A ground rail bearer, 60 mm wide, is screwed down on supports in a welded frame whose heights vary from weld to weld. This part goes between bearer and support and makes up the difference, so that the rail ends up level. Two M6 screws pass up through it, 15 mm to either side of the bearer's centre line. The narrowest support is a 60 mm square tube lying across the bearer, flat for 54 mm of its width. A bridge of up to 520 N rolls overhead. Indoor use, with some solvent vapour; 400 a year.

The height is only known once the frame is welded, so the part must come in several thicknesses and otherwise stay the same. A flat piece of shim sheet does that; 1 mm is the nominal thickness, and the fitter picks what the level asks for.

The sheet is 304 stainless, which does not rust and so keeps its thickness. It is laser-cut, with no tooling.

It measures 60 mm across the bearer, its full width, and 40 mm along it, which stays on the flat of the supporting tube. Even if the whole 520 N came on one shim, the pressure on the bearer's flat, 54 mm wide, would be about 520 / 2070 = 0.25 MPa.

The two holes are 7.5 mm for M6 screws, so the bearer can still be moved 0.75 mm each way and aligned before tightening. The corners have a 2 mm radius for the fitter's fingers.

The model, in CadQuery:

```python
"""Bearer shim."""

import cadquery as cq


def pm(half, centre=0):
    """Two places, either side of a centre."""
    return (centre - half, centre + half)


SHIM = (60, 40)
SHIM_T = 1
BEARER_SCREW_X = pm(15)
BEARER_HOLE_D = 7.5


def make_bearer_shim():
    return (
        cq.Workplane("XY")
        .rect(*SHIM)
        .extrude(SHIM_T)
        .edges("|Z")
        .fillet(2)
        .pushPoints([(x, 0) for x in BEARER_SCREW_X])
        .circle(BEARER_HOLE_D / 2)
        .cutThruAll()
    )


result = make_bearer_shim()
```
